The wearer of a walking aid sets the help at each hip by turning this part, often by feel. It drives an adjusting screw. All positions are distances from the hip axis along that screw.

- Screw end: 5.5 mm knurl from 85 to 91. It carries the turning torque, up to 0.5 N m, over five turns.
- Fixed guide round the screw: 23.6 across up to 84, then a nose 16.5 across up to 88. From 85 the nose has a 12.5 mm bore for an O-ring, 10 × 1.5, which must give drag so that the setting stays.
- Fixed housing neck: 29 across, ends at 77.5. The housing's outer half must lift off sideways with this part in place.
- Stay within 20 mm of the screw's axis, so as not to stand out past the housing.
- Rain, sweat, occasional knocks.
- 20,000 a year.

Half a newton metre decides the diameter. At 33 mm it takes 0.5 / 0.0165 = 30 N at the rim, which fingers can give, and 30 small flutes keep them from slipping.

PP is cheap to mould and takes knocks and sweat. The skirt starts at 78, so 0.5 mm stays free beside the neck and the housing half lifts past. It is 15 mm long, with a 28.6 mm bore that covers the end of the guide without touching it.

Inside, a 10 mm hub carries the O-ring. The gap to the 12.5 mm bore is 1.25 mm, which squeezes the 1.5 mm cord by a sixth and gives the drag. A shoulder on the hub keeps the ring in its seat.

The hub's bore is 5.3 mm, a 0.2 mm press on the knurl, with a chamfer to start it. PP relaxes with time, so the grip at 0.5 N m has to be tested after ageing. Skirt, flutes and main bore taper for a straight pull.

The model, in FreeCAD:

```python
"""Knob. z along the neck, from the skirt's rim."""

import math

import FreeCAD as App
import Part
from FreeCAD import Vector

LEAD_IN = 0.3  # chamfer at the mouth of a seat
SHIM_T = 0.5
COLLAR_X = 80
ADJUST_COLLAR_T = 1.5
STEM_END = 91
KNURL_D = 5.5
GUIDE_WALL = 3
GUIDE_NOSE = 3
GUIDE_FLOOR = COLLAR_X + ADJUST_COLLAR_T + SHIM_T
KNOB_D, KNOB_X, KNOB_L, KNOB_RIBS, KNOB_FLUTE_D, KNOB_EDGE = 33, 78, 15, 30, 1.8, 1.2
KNOB_BORE, KNOB_TOP, KNOB_HUB_D, KNOB_GRIP, KNOB_PLAY = 28.6, 2, 10, 0.2, 0.4


def tapered(radius, height, taper, base=Vector(0, 0, 0)):
    return Part.makeCone(radius, radius - height * math.tan(math.radians(taper)), height, base)


def turned(points):
    profile = Part.makePolygon([Vector(x, 0, z) for x, z in points + points[:1]])
    return Part.Face(profile).revolve(Vector(0, 0, 0), Vector(0, 0, 1), 360)


hub_z = GUIDE_FLOOR + GUIDE_WALL + KNOB_PLAY - KNOB_X
ceiling = KNOB_L - KNOB_TOP

knob = tapered(KNOB_D / 2, KNOB_L, 1)
knob = knob.makeFillet(KNOB_EDGE, [e for e in knob.Edges if e.CenterOfMass.z > KNOB_L - 0.01])

flute = tapered(KNOB_FLUTE_D / 2, KNOB_L, -1.3, Vector(KNOB_D / 2 + 0.3, 0, 1.5))
knob = knob.cut([flute.rotated(Vector(0, 0, 0), Vector(0, 0, 1), i * 360 / KNOB_RIBS) for i in range(KNOB_RIBS)])
knob = knob.cut(tapered(KNOB_BORE / 2, ceiling, 1))

# hub, with a shoulder that keeps the friction ring in
hub = turned([(0, hub_z), (KNOB_HUB_D / 2 - 0.4, hub_z), (KNOB_HUB_D / 2, hub_z + 0.5), (KNOB_HUB_D / 2, hub_z + GUIDE_NOSE), (KNOB_HUB_D / 2 + 0.8, hub_z + GUIDE_NOSE),
              (KNOB_HUB_D / 2 + 0.9, ceiling), (0, ceiling)])
knob = knob.fuse(hub).removeSplitter()

r, floor = (KNURL_D - KNOB_GRIP) / 2, STEM_END - KNOB_X
seat = turned([(0, hub_z), (r + LEAD_IN, hub_z), (r, hub_z + LEAD_IN), (r, floor), (0, floor)])
knob = knob.cut(seat)

result = knob
Part.show(result)
```
